Hose water must run off the top of a cabinet's control bay, 800 x 600 mm, without getting in (IP55), and the cover that sees to this is made 100 times a year. Measured from the frame's middle and top face, it rests on four corner seats, 5 mm high and left bare to earth it, with M12 threads at x ±378, y ±260, and presses on a foam ring 7 mm thick and 8 mm wide, whose outside is 712 x 512 mm. The door's top edge reaches back to y -292 at z -2, the rear panel's reaches forward to y 292 at z -10, the frame's sealing lips lie at z -17.5, a side panel's flange reaches in to x -393.5 at z 2, and the next bay follows at a pitch of 810 mm; nothing stands on the cover.

Four bolts have to press a wide sheet evenly on soft foam. The cover is 1.5 mm DC01 steel, laser-cut, folded and powder-coated, but masked underneath round the bolt holes, where it lies bare on the seats and is earthed. The seats stop it 5 mm above the frame, so beside them the foam is squeezed by (7 - 5) / 7 = 29 %, however hard the bolts are tightened.

Front and rear edges fold down by 20 mm. They stiffen the sheet between bolts 756 mm apart, where the foam pushes up with some 0.02 N/mm2 x 8 mm = 0.16 N/mm, and lead water past the joint. The sheet still rises there by about 0.7 mm, which leaves a squeeze of (2 - 0.7) / 7 = 19 %. At 577 mm overall depth they hang 3.5 mm inside the edges of door and rear panel, and end 4 mm above the sealing lips.

The sides fold up by 20 mm. The cover is 796 mm wide and on the left overlaps the side panel's flange by 4.5 mm with a gap of 3 mm, so a fold down there would strike it. Flat sides are too weak: between bolts 520 mm apart a steady 0.16 N/mm would bow even a strip 200 mm wide by 13 mm, so a flat sheet rises until the foam keeps only about 0.3 mm of its squeeze, or 4 %, and hose water can get in. The folds hold the rise to about 0.2 mm, which leaves (2 - 0.2) / 7 = 26 %. Water runs off over the front and rear edges. The corners are notched by 3.5 mm, so that the folds up and down don't meet.

The four bolt holes are 13 mm. They lie outside the foam ring, and sealant on the threads keeps water that creeps past a bolt's head from running down into the hollow posts. The side folds stand 18.5 mm from the holes' middles, which leaves room for a socket but not for a lifting eye's ring, so eyes go into the seats with the cover off.

The part in CadQuery (millimetres):

```python
"""Roof. Its sheet's top is z = 0, which lies 6.5 above the frame's top face; the side folds rise from there."""

import cadquery as cq

BAY_W = 800
BAY_D = 600
SHEET = 1.5  # frame sections and panels
POST_W = 44
POST_D = 55
RECESS_Y = 25
CORNER_X, CORNER_Y = (BAY_W - POST_W) / 2, (RECESS_Y + POST_D) / 2
CORNER_THREAD = 12
ROOF_SETBACK, ROOF_RETURN = 11.5, 20
DOOR_W = 796
SIDE_FOLD = 20  # upward, clear of the side panel's flange
RELIEF = 0.5  # corner notches reach past the bend zone
NOTCH = 2 * SHEET + RELIEF


def rounded_block(width, height, r):
    """Block as long as the front and rear returns, standing on their tips, with its long upper edges rounded."""
    return (
        cq.Workplane("XY", origin=(0, 0, -ROOF_RETURN))
        .box(DOOR_W - 2 * NOTCH, width, height, centered=(True, True, False))
        .edges("|X and >Z")
        .fillet(r)
    )


def trough_block(width, height, r):
    """Block as long as the side folds, reaching down from their tips, with its long lower edges rounded."""
    return (
        cq.Workplane("XY", origin=(0, 0, SIDE_FOLD - SHEET - height))
        .box(width, ROOF_D - 2 * NOTCH, height, centered=(True, True, False))
        .edges("|Y and <Z")
        .fillet(r)
    )


ROOF_D = BAY_D - 2 * ROOF_SETBACK

side_folds = trough_block(DOOR_W, SIDE_FOLD, 2 * SHEET).cut(trough_block(DOOR_W - 2 * SHEET, SIDE_FOLD - SHEET, SHEET))

roof = (
    rounded_block(ROOF_D, ROOF_RETURN, 2 * SHEET)
    .cut(rounded_block(ROOF_D - 2 * SHEET, ROOF_RETURN - SHEET, SHEET))
    .union(side_folds)
    .copyWorkplane(cq.Workplane("XY"))
    .rarray(2 * CORNER_X, BAY_D - 2 * CORNER_Y, 2, 2)
    .hole(CORNER_THREAD + 1)
)

result = roof
```
